- Seals a cooling duct against the hood of an outdoor drone, so that fan air and rain do not leak into the electronics.
- Datum: the fan's axis, y sideways and z up, in mm.
- Duct end face: outside y ±42.2, z −45.7 to 45.3; opening y ±40.6, z ±40.3. The fan's frame, y and z ±40, lies flush in that opening.
- Hood: flat wall parallel to that face, 1.4 mm away. Its air opening is a 69 mm bore on the axis, which must stay free.
- The hood is lowered along z and slides over the seal each time. Its lower edge has a lead-in 1.2 mm deep; the rim of its air opening is square.
- Fan pressure is under 100 Pa.
- Needed: 150 a year.

With so little pressure, a soft seal that survives the sliding hood matters more than a hard squeeze. I use closed-cell foam, 2 mm thick. In the 1.4 mm gap it is squeezed by 30%. It stands only 0.6 mm proud of that gap, less than the hood's 1.2 mm lead-in, so the lower edge rides over it. The air opening does not: on the hood's way down it passes the frame's top bar, the foam springs 0.6 mm into it, and the square upper rim then catches the foam and can tear it. When the hood is lifted off, the opening's lower rim does the same. So I ask the hood's designer for a lead-in all round the opening's inner rim, 0.8 mm deep and 1.6 mm wide, which rides over the 0.6 mm of foam both ways. The rim is 1.2 mm thick, so 0.4 mm stays at its edge, backed by the filter's steel grid. A slick skin faces the hood, and an adhesive back holds the frame on the duct.

The frame is 3 mm wide all round, with its outside at y ±42.2 and z −43.3 to 45.3. At the sides the duct's wall is only 1.6 mm wide. There the foam reaches inward to y ±39.2 and bears on the fan's frame too, which covers the 0.6 mm gap between them. The inside stays well clear of the 69 mm air opening.

It is laser-cut in one piece, so there is no joint to leak.

CAD program (FreeCAD, mm):

```python
"""Inlet gasket. Its x and y are the brief's y and z, but y = 0 lies 144 mm below the fan's axis."""

import FreeCAD as App
import Part
from FreeCAD import Vector

BOX_TOP = 192
BOX_WALL = 2.4
BOX_PLAY = 0.3
GRILLE_Z = 144
INLET_FAN_SIDE = 80
DUCT_Y = 40.6
DUCT_WALL = 1.6
DUCT_TOP = BOX_TOP - BOX_WALL - BOX_PLAY
SEAL_W = 3
SEAL_T = 2
DUCT_OUT = DUCT_Y + DUCT_WALL
KERB_Z = GRILLE_Z - INLET_FAN_SIDE / 2 - BOX_PLAY
INLET_SEAL = ((-DUCT_OUT, DUCT_OUT), (KERB_Z - SEAL_W, DUCT_TOP))  # its outside, in y and z
outside = INLET_SEAL


def rounded_box(inset):
    width, height = (high - low - 2 * inset for low, high in outside)
    corner = Vector(*(low + inset for low, high in outside), 0)
    box = Part.makeBox(width, height, SEAL_T, corner)
    return box.makeFillet(1, [e for e in box.Edges if e.BoundBox.ZLength > SEAL_T / 2])


gasket = rounded_box(0).cut(rounded_box(SEAL_W))

result = gasket
Part.show(result)
```
